Between a drone's electronics bay and the battery cage on top of it we need a deck; three a year, used indoors.

Its centre is the origin. Underneath are the heads of four arms at 0, 90, 180 and 270°, each a sector 30 to 51 mm out, with M3 threads 38 mm from the centre and 10 mm to each side. The cage's four feet stand directly above them and share those screws. In a hard landing the 560 g pack presses on the inner ends of the feet with about 45 N.

A board frame reaches up from the bay: tenons 6 mm wide, 3 mm thick and 3 mm long at x = ±23, y = -6, and M3 threads at x = ±23, y = 0. The heads of the screws in these threads, 5.6 mm wide and 2.4 mm high, lie on the deck in recesses of the cage's underside, 6.6 mm wide and 2.6 mm deep.

Between the feet, at 45° and so on, cables have to pass: two of 3.4 mm, one of 4 mm and several thin ones. Some will be tied to the deck, and they shake in flight. Keep it light.

At worst 45/4 N, 18 mm inside an arm's edge, bends a strip of 29 × 4 mm at about 3 MPa. It can be thin: a disc of 51 mm radius and 4 mm thickness, printed flat in PETG. The thickness also swallows the board frame's 3 mm tenons without letting them touch the cage.

Four curved windows, 13 mm wide and about 23 mm long, lie at 45° between the feet and let the cables through. Outside each one a rim of 7.5 mm remains, and a cable tie can go round it. The edges of the windows and of the rim are chamfered by 0.5 mm on both faces, as the cables shake against them.

The middle carries nothing, so a hole of 24 mm saves weight there. The tenon slots have 0.3 mm of play in all and set the board frame's place; the 3.4 mm screw holes only hold it down.

The model, in CadQuery:

```python
"""Upper deck."""

import math
import cadquery as cq

PLATE_T = 4  # floor, deck and the cage's foot
STATIONS = (0, 90, 180, 270)  # right, rear, left, front
PLAY = 0.3  # of a tenon in its slot, both sides together
LEAD_IN = 0.5
M3_HOLE = 3.4
SCREW_Y = 10  # the screws of each station stand in pairs, this far to each side
PAD_SCREW_X = 38
DECK_R = 51
MOTOR_CLEAR = 12
DECK_WINDOW_R, DECK_WINDOW_W, DECK_WINDOW_ANGLE = 37, 13, 16
CARRIER_Y = -6
CARRIER_T = 3
TENON_X = 23
TENON_W = 6
SIDES = (-1, 1)
PAD_SCREWS = [(PAD_SCREW_X, side * SCREW_Y) for side in SIDES]
CARRIER_SCREWS = [(side * TENON_X, 0) for side in SIDES]


def deck_window():
    """A curved slot with round ends, centred on +x."""
    half = math.radians(DECK_WINDOW_ANGLE / 2)
    c, s = math.cos(half), math.sin(half)
    r_in = DECK_WINDOW_R - DECK_WINDOW_W / 2
    r_out = DECK_WINDOW_R + DECK_WINDOW_W / 2
    tip_x = DECK_WINDOW_R * c - DECK_WINDOW_W / 2 * s
    tip_y = DECK_WINDOW_R * s + DECK_WINDOW_W / 2 * c
    return (
        cq.Workplane("XY")
        .moveTo(r_in * c, -r_in * s)
        .threePointArc((r_in, 0), (r_in * c, r_in * s))
        .threePointArc((tip_x, tip_y), (r_out * c, r_out * s))
        .threePointArc((r_out, 0), (r_out * c, -r_out * s))
        .threePointArc((tip_x, -tip_y), (r_in * c, -r_in * s))
        .close()
        .extrude(PLATE_T)
    )


deck = (
    cq.Workplane("XY")
    .circle(DECK_R)
    .circle(MOTOR_CLEAR)  # saves weight
    .extrude(PLATE_T)
)
for station in STATIONS:  # cable windows
    deck = deck.cut(deck_window().rotate((0, 0, 0), (0, 0, 1), station + 45))
deck = deck.faces("|Z").edges().chamfer(LEAD_IN)  # no sharp edge bears on a cable

# The arms' screws
for station in STATIONS:
    deck = deck.cut(
        cq.Workplane("XY")
        .transformed(rotate=(0, 0, station))
        .pushPoints(PAD_SCREWS)
        .circle(M3_HOLE / 2)
        .extrude(PLATE_T)
    )

# The board carrier's tenons and screws
deck = deck.cut(
    cq.Workplane("XY")
    .pushPoints([(side * TENON_X, CARRIER_Y) for side in SIDES])
    .rect(TENON_W + PLAY, CARRIER_T + PLAY)
    .extrude(PLATE_T)
)
deck = deck.cut(
    cq.Workplane("XY")
    .pushPoints(CARRIER_SCREWS)
    .circle(M3_HOLE / 2)
    .extrude(PLATE_T)
)

result = deck
```
